This part closes the top and both sides of a car radio's case. Positions are x from the middle, y back from the front rim and z up from the underside, in mm.

- Stay within 178 x 50 and end at y = 164.5. The front rim, of the same outline, ends at y = 6.
- Chassis walls have their outer faces at x = ±86. Each takes 2.6 mm tapping screws at (y, z) = (44, 18) and (145, 12), with heads 4.9 wide and 2.16 high that may not stand out of the envelope.
- The car's M5 screws pass through at (55, 29) and (97, 24.5).
- The rear plate, 176 wide and 49.1 high, stands at y = 161 to 162.5 inside the cover.
- A moving clamp rises to z = 48.9 around x = 10, y = 86 to 96.
- Let warm air out at the top.
- Mass 320 g or less; 60,000 a year.

The cover is a U of 0.8 mm galvanised steel, stamped in a progressive die and painted. Its developed area is about 275 x 158 mm, so it weighs roughly 275 g. At 1.0 mm it would be near 340 g, over the limit.

The sides stand 2.2 mm outside the chassis walls. At the screws they are pressed inwards by that amount until they lie on the chassis. The screw heads then end at x = 88.96, just inside the envelope. The pressed walls slope at 45 degrees. Clearance holes are 3 mm for the case screws and 5.5 mm for the car's screws.

Thin sheet drums, so shallow fields 0.5 mm deep stiffen the top along both sides and across the rear. The middle stays plain: its inside is at z = 49.2, only 0.3 mm above the lifted clamp, and a field there would touch it. Four 3.5 mm holes let air out. Each side also has two 5 mm holes and one slot.

CAD program (FreeCAD, mm):

```python
"""Cover."""

import FreeCAD as App
import Part
from FreeCAD import Vector

WIDTH, HEIGHT, DEPTH = 178, 50, 164.5
COVER_T = 0.8
RIM, RECESS = 6, 2.2
CLEAR = 3
COVER_SCREWS = [(44, 18), (145, 12)]
MOUNTS = [(55, 29), (97, 24.5)]
PLAY = 0.1
BOTTOM = 0.5
FIELD_H = 0.5

X, Y, Z = Vector(1, 0, 0), Vector(0, 1, 0), Vector(0, 0, 1)
EXTRA = COVER_T / 2  # runs the embossing tools on into the sheet


def along(shape, axis):
    """Straight edges of a box that run along an axis."""
    return [
        e for e in shape.Edges
        if abs(e.tangentAt(e.FirstParameter).dot(axis)) > 0.99
    ]


def block(width, top, r):
    """Block from the front rim to the back, with its two long upper edges rounded."""
    box = Part.makeBox(
        width, DEPTH - RIM - PLAY, top - BOTTOM,
        Vector(-width / 2, RIM + PLAY, BOTTOM),
    )
    upper = [e for e in along(box, Y) if e.CenterOfMass.z > top - 0.001]
    return box.makeFillet(r, upper)


def field(u, v, width, height, r, depth):
    """Rounded rectangle at z = 0 that widens upwards at 45 degrees over the depth."""
    box = Part.makeBox(
        width + 2 * depth, height + 2 * depth, depth + EXTRA,
        Vector(u - width / 2 - depth, v - height / 2 - depth, 0),
    )
    box = box.makeFillet(r + depth, along(box, Z))
    lower = [e for e in box.Edges if e.CenterOfMass.z < 0.001]
    return box.makeChamfer(depth, lower)


def dimple(u, v, d, depth):
    """Circle at z = 0 that widens upwards at 45 degrees."""
    h = depth + EXTRA
    return Part.makeCone(d / 2, d / 2 + h, h, Vector(u, v, 0))


# sheet, bent with an inside radius of one thickness
body = block(WIDTH, HEIGHT, 2 * COVER_T).cut(
    block(WIDTH - 2 * COVER_T, HEIGHT - COVER_T, COVER_T)
)

# stiffening fields, with walls at 45 degrees
fields = Part.makeCompound(
    [field(u, 115, 9.5, 62, 1, FIELD_H) for u in (-77.25, 77.25)]
    + [field(u, 148, 12, 20, 1, FIELD_H) for u in range(-60, 61, 15)]
)
fields = fields.translated(Vector(0, 0, HEIGHT - COVER_T - FIELD_H))
body = body.fuse(fields).cut(fields.translated(Vector(0, 0, COVER_T)))

# vents
vents = [
    Part.makeCylinder(
        3.5 / 2, 3 * COVER_T, Vector(-66, 92 + 9 * k, HEIGHT - 2 * COVER_T)
    )
    for k in range(4)
]
body = body.cut(vents)

# keeps the screw heads inside the bay
right = Part.makeCompound(
    [field(48, 24.75, 26, 20.5, 3, RECESS)]
    + [dimple(y, z, 8, RECESS) for y, z in MOUNTS[1:]]
    + [dimple(y, z, 6.5, RECESS) for y, z in COVER_SCREWS[1:]]
)
left = right.mirror(Vector(0, 0, 0), Z)
# stands the seats up: their x, y, z run along y, z, x of the cover
upright = App.Rotation(Vector(1, 1, 1), 120)
inside = Vector(WIDTH / 2 - COVER_T - RECESS, 0, 0)
right.Placement = App.Placement(inside, upright)
left.Placement = App.Placement(-inside, upright)
body = body.fuse([right, left])
body = body.cut([
    right.translated(Vector(COVER_T, 0, 0)),
    left.translated(Vector(-COVER_T, 0, 0)),
])

# openings through both sides
holes = [
    Part.makeCylinder(d / 2, 2 * WIDTH, Vector(-WIDTH, y, z), X)
    for points, d in (
        (COVER_SCREWS, CLEAR),
        (MOUNTS, 5.5),
        ([(63.5, 40), (145, 34)], 5),
    )
    for y, z in points
]
window = Part.makeBox(2 * WIDTH, 6, 13, Vector(-WIDTH, 17 - 6 / 2, 24.5 - 13 / 2))
window = window.makeFillet(1, along(window, X))

result = body.cut(holes).cut(window).removeSplitter()
Part.show(result)
```
